- Pushes F connectors from inside their nut. Needed: 30,000 a year.
- Datum: the flat front face of a zinc plunger. The tip stands on it and must shorten the working gap by 12.1 to 12.2 mm.
- The plunger's face has a slot 3.5 mm wide, from 1.75 mm below the axis to the top.
- A plastic holder, 3 mm thick, surrounds the tip at the plunger's face and must not slide along it or come off.
- Connector: 3/8-32 UNEF nut, 8.7 mm bore. The fitter hooks it on at a slant, then swings the cable down into line.
- The cable's 1.02 mm centre conductor sticks out through the connector and must pass freely.
- Thrust: 3.7 kN when a connector jams.
- Damp; handled daily.

The thrust runs straight from plunger to connector, so the tip is steel: turned from free-cutting bar and nickelled. It is 12.15 mm long.

The head is 8.2 mm across, 0.5 mm under the nut's bore, and only 2.5 mm long. Behind it the neck drops to 6 mm, so the nut can go on at a slant. The front edge is chamfered.

A 3 mm bore passes the conductor, and a 90° countersink, 4.6 mm across, guides it in when it arrives off centre.

The 7 mm shank stands on both sides of the plunger's slot. A groove round it, 1.1 mm wide and 5.6 mm in diameter, locks the moulded holder, and a 9 mm collar covers the holder's front. The groove is the weakest section: 17.6 mm² round the bore, so 3,700 / 17.6 = 210 MPa when jammed.

CAD program (FreeCAD, mm):

```python
"""Adapter tip."""

import FreeCAD as App
import Part
from FreeCAD import Vector

CHAMFER = 0.5
PLATE_T = 3
TIP_L, TIP_D, TIP_HEAD_L, TIP_BORE, TIP_SINK = 12.15, 8.2, 2.5, 3, 4.6  # enters the 3/8-32 UNEF nut of an F connector, also tilted
TIP_SHANK, TIP_GROOVE, TIP_COLLAR, TIP_NECK = 7, (5.6, 1.1), (9, 2), 6

shank = Part.makeCylinder(TIP_SHANK / 2, PLATE_T)
collar = Part.makeCylinder(TIP_COLLAR[0] / 2, TIP_COLLAR[1], Vector(0, 0, PLATE_T))
neck = Part.makeCylinder(
    TIP_NECK / 2,
    TIP_L - TIP_HEAD_L - PLATE_T - TIP_COLLAR[1],
    Vector(0, 0, PLATE_T + TIP_COLLAR[1]),
)
head = Part.makeCylinder(TIP_D / 2, TIP_HEAD_L, Vector(0, 0, TIP_L - TIP_HEAD_L))
head = head.makeChamfer(CHAMFER, [e for e in head.Edges if e.CenterOfMass.z > TIP_L - 0.01])
tip = shank.multiFuse([collar, neck, head])

groove_z = Vector(0, 0, PLATE_T / 2 - TIP_GROOVE[1] / 2)
groove = Part.makeCylinder(TIP_SHANK, TIP_GROOVE[1], groove_z).cut(
    Part.makeCylinder(TIP_GROOVE[0] / 2, TIP_GROOVE[1], groove_z)
)

bore = Part.makeCylinder(TIP_BORE / 2, TIP_L + 2, Vector(0, 0, -1))
sink = Part.makeCone(0, TIP_SINK / 2, TIP_SINK / 2, Vector(0, 0, TIP_L - TIP_SINK / 2))  # 90 degrees

result = tip.cut(groove).cut(bore).cut(sink)
Part.show(result)
```
